A capacitor's film roll has one electrode at each end, but both terminals are on top, so this part brings 3.3 A up from the lower end through the roll's hollow plastic core. With the lower zinc face as datum, the core is 7 mm in bore, 9 mm outside and 80 mm long, the upper zinc face, which belongs to the other pole, is 76 mm up, and the part is welded to the flat tip of a steel rivet 82.1 mm up and 10.31 mm off the axis. That weld, 1.8 mm across, must tear at about 210 N in a fault. Below the lower face there is 1.2 mm of height, free out to 12.7 mm radius. The weld is made before the part goes down the core; 40,000 a year.

Since the upper end is already welded when the part is threaded in, the lower end has to pass the core straight and be bent over afterwards. That asks for soft copper, cut from strip 4 x 0.25 mm and tinned.

The 1 mm² section carries 3.3 A. At this thickness the weld button tears out at about π x 1.8 x 0.25 mm² x 150 MPa = 210 N.

The upright part runs 2.3 mm off the axis, towards the rivet. There its 4 mm width still clears the 7 mm bore by about 0.35 mm at the corners. The plastic core insulates it from the roll all the way up.

On top it turns outwards and ends 3.5 mm beyond the rivet's axis. This run stays 5.8 mm above the upper zinc face, which has the other polarity. The foot reaches 8.8 mm from the axis, so 4.3 mm of it lies on zinc outside the core for the solder.

CAD program (OpenSCAD, mm):

```openscad
// Long tab. Z counts from the bottom of the capacitor's can; the lower zinc face is at ROLL_Z, 2.7 up.

$fn = 96;

POLE_PITCH = 20.62;
PANEL_Z = 85;
TIP_PROUD = 0.2;
TIP_Z = PANEL_Z - TIP_PROUD;
ROLL_Z = 2.7;
TAB_W = 4;
TAB_T = 0.25;
TAB_BEND = 0.5;
TAB_FOOT = 6.5;
TAB_PAST = 3.5;
RISER_Y = 2.3;

function arc(centre, radius, from, to) =
    let (steps = $fn / 4)
    [for (i = [0:steps])
        let (a = from + (to - from) * i / steps)
        centre + radius * [cos(a), sin(a)]];

function reversed(points) = [for (i = [len(points) - 1:-1:0]) points[i]];

// It passes down the core straight; then its foot is bent over and soldered.
// One face of the strip, from foot to tip, with its bends of the given radius.
function long_tab_line(radius) =
    let (
        end = POLE_PITCH / 2 + TAB_PAST,
        bend_y = RISER_Y + TAB_T / 2 + TAB_BEND,
        low = ROLL_Z + TAB_BEND,
        high = TIP_Z - TAB_T - TAB_BEND
    )
    concat(
        [[RISER_Y + TAB_FOOT, low - radius]],
        arc([bend_y, low], radius, 270, 180),
        arc([bend_y, high], radius, 180, 90),
        [[end, high + radius]]
    );

module long_tab() {
    rotate([90, 0, 90])
        linear_extrude(height = TAB_W, center = true)
            polygon(concat(
                long_tab_line(TAB_BEND + TAB_T),
                reversed(long_tab_line(TAB_BEND))
            ));
}

long_tab();
```
